This housing holds the drive of a robot arm's end joint and carries the docking cone, on which the whole arm can stand. Heights start at the output bearing's outer face.

- Bearing: 86 mm, 7.88 to 8 mm wide, from 0; clamped by a cover.
- Cover: eight M3 screws on a 109 mm circle reach 7.3 mm in. Its skirt, 115 mm inside and 118 mm outside, ends at 5.8.
- Gear ring: 85 mm, at 18 to 28, then a 4 mm motor flange. Eight M3 and four 3 mm pins on a 78 mm circle.
- Output flange: turns inside the bearing, 70 mm across, and behind it is 75 mm across up to height 10. The gear's cup follows it, 62.5 mm across.
- The motor goes in from the cone's side.
- Cone: 108 H7 bore, stops at height 26. Eight radial M3 screws at height 35.
- Load: 120 Nm peak about the axis, and as much in tilt.
- Mass counts, as one of these rides at the far end of the arm.
- Twenty a year, for indoor use.

Bearing, gear and cone have to line up, so the part is bored and turned from thick aluminium 6061-T6 tube. The bearing seat is 7.8 mm deep, which leaves even the narrowest bearing proud for the cover to clamp. A 7.5 mm web behind it takes the gear's screws and pins.

The cone sits on a 107.96 mm h7 spigot, 13 mm long, close enough for radial screws to clamp it. At peak torque each of the eight carries 120 / 0.054 / 8 = 0.28 kN. Tilt pulls harder: the worst screw then carries up to 2 x 120 / 0.054 / 8 = 0.56 kN along the axis. Both together make 0.62 kN, or 124 MPa over the 5 mm² of an M3, which a steel screw bears. The spigot's wall is 5 mm, which gives those M3 screws their thread.

Between the 86 mm bearing and the 118 mm outside there is more metal than the load needs. Eight curved pockets, 11 mm wide and 24 mm deep, lie between the cover's screws. They leave 2 mm round the bearing, and the cover closes them. A 2.5 mm hole vents one of them.

The model, in build123d:

```python
"""Roll housing. The output bearing's outer face, where the brief's heights start, lies at z = 116 (ROLL_DRIVE); the cone's side is up."""

import math
from build123d import *

LEAD_IN = 0.4
PLAY = 0.04  # between shaft and bore, at pilots and glued seats
LOOSE = 0.2  # off the shaft, where a large ring only slips over another
PITCH = {2: 0.4, 2.5: 0.45, 3: 0.5, 4: 0.7, 5: 0.8, 6: 1, 8: 1.25, 10: 1.5}
RING_REACH = 7.3
CROSS_OD = 86
CROSS_W = 8
CROSS_OUTER = 81
CROSS_NIP = 0.2  # the housing ends so far short of the bearing's outer face, so that the cover clamps the outer ring at any width from 7.88 to 8
GEAR_OD, GEAR_PCD, GEAR_Z, GEAR_W = 85, 78, 18, 10  # strain wave gear, size 25
GEAR_PIN = 3
WEB_Z, WEB_ID = 10.5, 72  # the housing's web between bearing and gear
CARRIER_Z = GEAR_Z + GEAR_W
CARRIER_FLANGE = 4
RING_W = 6
ROLL_OD, ROLL_Z, ROLL_PCD, ROLL_END, ROLL_SEAMS, ROLL_PILOT = 118, 110, 109, 142, (122, 132), 115
ROLL_DRIVE = ROLL_Z + RING_W
SPIGOT_OD, SPIGOT_ID, SPIGOT_END, CONE_SCREW_Z = 108, 98, 155, 151  # a close pilot, onto which the radial screws clamp the cone
ROLL_POCKET_R, ROLL_POCKET_W, ROLL_POCKET_DEPTH = 50.5, 11, 24
ROLL_VENT_D, ROLL_VENT_ANGLE, ROLL_VENT_Z = 2.5, 124, 128


def corners(points):
    """The corners (r, z) of a turned section; a third number chamfers that corner."""
    out = []
    for before, (r, z, *edge), after in zip(points[-1:] + points[:-1], points, points[1:] + points[:1]):
        for other in (before, after) if edge else ():
            share = edge[0] / math.dist((r, z), other[:2])
            out.append((r + (other[0] - r) * share, z + (other[1] - z) * share))
        out += [] if edge else [(r, z)]
    return out


def outline(points, plane=Plane.XY):
    """A closed polygon on that plane, facing along its normal."""
    turning = sum(a[0] * b[1] - b[0] * a[1] for a, b in zip(points, points[1:] + points[:1]))
    return Face(Wire.make_polygon([plane.from_local_coords(p) for p in points[::1 if turning > 0 else -1]]))


def section(points):
    return outline(corners(points), Plane.XZ)


def polar(r, angle):
    return r * math.cos(math.radians(angle)), r * math.sin(math.radians(angle))


def circle(pcd, count, start=0):
    return [polar(pcd / 2, start + 360 * k / count) for k in range(count)]


def top(z):
    return Plane.XY.offset(z)


def under(z):
    """A face at z that looks down; its y is the piece's -y."""
    return Plane((0, 0, z), x_dir=(1, 0, 0), z_dir=(0, 0, -1))


def radial(r, angle, z):
    """A spot on a cylinder, looking outward."""
    return Rot(0, 0, angle) * Pos(r, 0, z) * Rot(0, 90, 0)


def tapped(d, reach):
    """The section of a blind tapped hole below z = 0, for a screw that reaches so far in."""
    depth = round(reach + 1.5 * PITCH[d] + 0.1, 1)
    core, end = round(d - PITCH[d] + 0.01, 1) / 2, depth + 2 * PITCH[d]
    return [(0, 0), (d / 2, 0), (d / 2, -depth), (core, -depth), (core, -end), (0, -end - 0.6 * core)]


def drilled(points):
    """The room that a hole of that section takes."""
    return Solid.revolve(section(points), 360, Axis.Z)


C = LEAD_IN
GEAR_PINS = circle(GEAR_PCD, 4, 22.5)


def gear_seats(z):
    """The inside of a housing from the motor's side to the output bearing, which starts at z."""
    return [(GEAR_OD / 2, z + CARRIER_Z + CARRIER_FLANGE, C), (GEAR_OD / 2, z + GEAR_Z), (WEB_ID / 2, z + GEAR_Z, C), (WEB_ID / 2, z + WEB_Z), (CROSS_OUTER / 2, z + WEB_Z),
            (CROSS_OUTER / 2, z + CROSS_W), (CROSS_OD / 2, z + CROSS_W), (CROSS_OD / 2, z + CROSS_NIP, C)]


def arc_slots(radius, width, arcs):
    """Round-ended slots on a circle, each (start angle, sweep)."""
    with BuildSketch(mode=Mode.PRIVATE) as s:
        for start, sweep in arcs:
            SlotArc(Edge.make_circle(radius, start_angle=start, end_angle=start + sweep), width)
    return s.sketch


ROLL_START = 22.5  # of the cover's and the cone's circles of eight screws; the gear's starts at 0
SEAM_DEPTH = 0.3  # a V groove of 90 degrees
SEAM_MIDDLE = ROLL_SEAMS[1] + SEAM_DEPTH
ROLL_HOUSING = [*gear_seats(ROLL_DRIVE), ((ROLL_PILOT - LOOSE) / 2, ROLL_DRIVE + CROSS_NIP, C), ((ROLL_PILOT - LOOSE) / 2, ROLL_SEAMS[0]), (ROLL_OD / 2, ROLL_SEAMS[0], 0.3), (ROLL_OD / 2, ROLL_END, 0.5),
                ((SPIGOT_OD - PLAY) / 2, ROLL_END), ((SPIGOT_OD - PLAY) / 2, SPIGOT_END, 0.6), (SPIGOT_ID / 2, SPIGOT_END, C), (SPIGOT_ID / 2, ROLL_DRIVE + CARRIER_Z + CARRIER_FLANGE)]
ROLL_POCKETS = [(ROLL_START + a + 9, 27) for a in range(0, 360, 45)]
CONE_SCREW_ANGLES, ROLL_VENT = [ROLL_START + a for a in range(0, 360, 45)], radial(ROLL_OD / 2, ROLL_VENT_ANGLE, ROLL_VENT_Z)

with BuildPart() as p:
    revolve(section(ROLL_HOUSING), Axis.Z)
    with BuildSketch(Plane.XZ), Locations((ROLL_OD / 2, SEAM_MIDDLE)):
        RegularPolygon(SEAM_DEPTH, 4)
    revolve(axis=Axis.Z, mode=Mode.SUBTRACT)
    extrude(Pos(0, 0, ROLL_DRIVE) * arc_slots(ROLL_POCKET_R, ROLL_POCKET_W, ROLL_POCKETS), ROLL_POCKET_DEPTH, dir=(0, 0, 1), mode=Mode.SUBTRACT)
    with Locations(under(ROLL_DRIVE)), PolarLocations(ROLL_PCD / 2, 8, ROLL_START):
        add(drilled(tapped(3, RING_REACH)), mode=Mode.SUBTRACT)
    with Locations(top(ROLL_DRIVE + GEAR_Z)):
        with PolarLocations(GEAR_PCD / 2, 8):
            Hole(3 / 2, GEAR_Z - WEB_Z)
        with Locations(*GEAR_PINS):
            Hole(GEAR_PIN / 2, GEAR_Z - WEB_Z)
    with Locations(ROLL_VENT):
        Hole(ROLL_VENT_D / 2, ROLL_OD / 2 - ROLL_POCKET_R)
    with Locations(*[radial(SPIGOT_OD / 2, a, CONE_SCREW_Z) for a in CONE_SCREW_ANGLES]):
        Hole(3 / 2, 6)

result = p.part
```
